Two of these bearings carry the hanging eye of each grapple cylinder on a quenched and tempered pin, nominally 35 mm and ground to 34.86 mm, under 81 kN together (100 kN at worst), while the cylinder swings slowly through 65 degrees. Each goes into a 39 mm H7 bore from a face 24.5 mm off the eye's middle and must leave a gap at the middle, where a nipple feeds grease; the eye's round body reaches 29 mm from the middle, and a fixed boss faces it at 30.5 mm. The face is sunk, with a 47 mm wide seat, dust gets in from outside, and 1,200 are needed a year.

Slow swinging under high pressure, with grease and grit, suits phosphor bronze. Turned from tube, the bush has a 2 mm wall and is 27.5 mm long with its flange. The bore's chamfers take 1 mm of that, the grease ring 3 mm and the spiral about 3.1 mm on average, so it bears on the pin over some 20.4 mm. The pair sees 81,000 / (2 × 20.4 × 35) = 57 MPa, and 70 MPa at worst, which is half the 140 MPa or so at which even cast phosphor bronze yields. So the bush keeps its shape, but wear is its weak spot: greased bronze that swings under load is usually held to about 40 MPa. To come down to that on this length would take a pin of 81,000 / (2 × 20.4 × 40) = 50 mm and a larger eye. With the 35 mm pin the pair is a wearing part, to be greased daily and changed before 0.6 mm has worn away, for then the grease spiral is gone from the loaded side.

The flange takes the side thrust. At 5 mm thick it ends 29.5 mm from the eye's middle, half a millimetre beyond the steel body, so bronze and not steel rubs on the boss. One millimetre of play is left on that side. Its 46 mm diameter fits the sunk seat.

The sleeve is 22.5 mm long, which leaves 4 mm between the two bushes for grease to enter. From there a spiral groove, 2 mm wide and 0.6 mm deep, makes just over one and a half turns through the bore and ends in a ring behind the flange. The grease so crosses the loaded side wherever the load points. The outside is 0.06 mm over the bore, for a press fit. Pressing closes the bush's own bore by about 0.05 mm, to 34.95 mm, and leaves the pin 0.09 mm of play.

The part in build123d (millimetres):

```python
"""Base bush. Its flange stands on z = 0, the sunk seat; the eye's middle lies at z = -24.5."""

from build123d import *

LEAD = 1  # lead-in chamfers
PIVOT_D = 40
PIN_D = 30
BARREL_PIN_D = 35
TUBE_BORE = 46
BUSH_L, BUSH_FLANGE_D, BUSH_FLANGE_T = 40, 60, 5.3
BASE_BORE, BASE_BUSH_L, BASE_FLANGE_D, BASE_FLANGE_T = 39, 22.5, 46, 5
EYE_BORE, EYE_BUSH_L, EYE_FLANGE_D, EYE_FLANGE_T = 34, 30, 44, 3
GREASE_W, GREASE_DEPTH, GREASE_TURNS = 2, 0.6, 2  # a spiral from each bush's inner end carries grease through the loaded side
GREASE_RING_Z, GREASE_RING_W, GREASE_RING_DEPTH = -5, 3, 0.8  # it ends in this ring, behind the flange
PRESS = 0.06  # of each bush in its H7 seat; it closes the bore by 0.05 and leaves 0.09 of play on the 34.86 pin


def radii(points):
    """The half section of a round piece, from its (diameter, z) corners."""
    return [(d / 2, z) for d, z in points]


def groove(floor, mouth, z, width):
    return radii([(floor, z), (mouth, z), (mouth, z + width), (floor, z + width)])


def bore_profile(d, z0, z1, lead=LEAD):
    """A bore from z1 down to z0, chamfered at both mouths."""
    return [(d + 2 * lead, z1), (d, z1 - lead), (d, z0 + lead), (d + 2 * lead, z0)]


BUSHES = {
    "pivot": (PIVOT_D, TUBE_BORE, BUSH_L, BUSH_FLANGE_D, BUSH_FLANGE_T),
    "base": (BARREL_PIN_D, BASE_BORE, BASE_BUSH_L, BASE_FLANGE_D, BASE_FLANGE_T),
    "eye": (PIN_D, EYE_BORE, EYE_BUSH_L, EYE_FLANGE_D, EYE_FLANGE_T),
}


def bush_profile(seat, length, flange_d, flange_t):
    return [(seat + PRESS - 1, -length), (seat + PRESS, 1.5 - length), (seat + PRESS, 0), (flange_d, 0), (flange_d, flange_t - LEAD), (flange_d - 2 * LEAD, flange_t)]


def grease_spiral(length):
    """Where it starts, in the air behind the bush; where it ends, in the ring; and its lead."""
    end = GREASE_RING_Z + (GREASE_RING_W - GREASE_W) / 2
    lead = round((end + length + GREASE_W + 2) / GREASE_TURNS)
    return end - GREASE_TURNS * lead, end, lead


kind = "base"

bore, seat, length, flange_d, flange_t = BUSHES[kind]
start, _, lead = grease_spiral(length)
with BuildPart(mode=Mode.PRIVATE) as turn:
    with BuildLine() as path:
        Helix(lead, lead, bore / 2)
    with BuildSketch(Plane.XZ):
        Polygon(*groove(bore - 2, bore + 2 * GREASE_DEPTH, 0, GREASE_W), align=None)
    sweep(path=path.line, is_frenet=True)
with BuildPart() as part:
    with BuildSketch(Plane.XZ):
        Polygon(*radii(bush_profile(seat, length, flange_d, flange_t) + bore_profile(bore, -length, flange_t, 0.5)), align=None)
        Polygon(*groove(0, bore + 2 * GREASE_RING_DEPTH, GREASE_RING_Z, GREASE_RING_W), align=None, mode=Mode.SUBTRACT)
    revolve(axis=Axis.Z)
    for k in range(GREASE_TURNS):
        add(turn.part.moved(Pos(0, 0, start + k * lead)), mode=Mode.SUBTRACT)

result = part.part
```
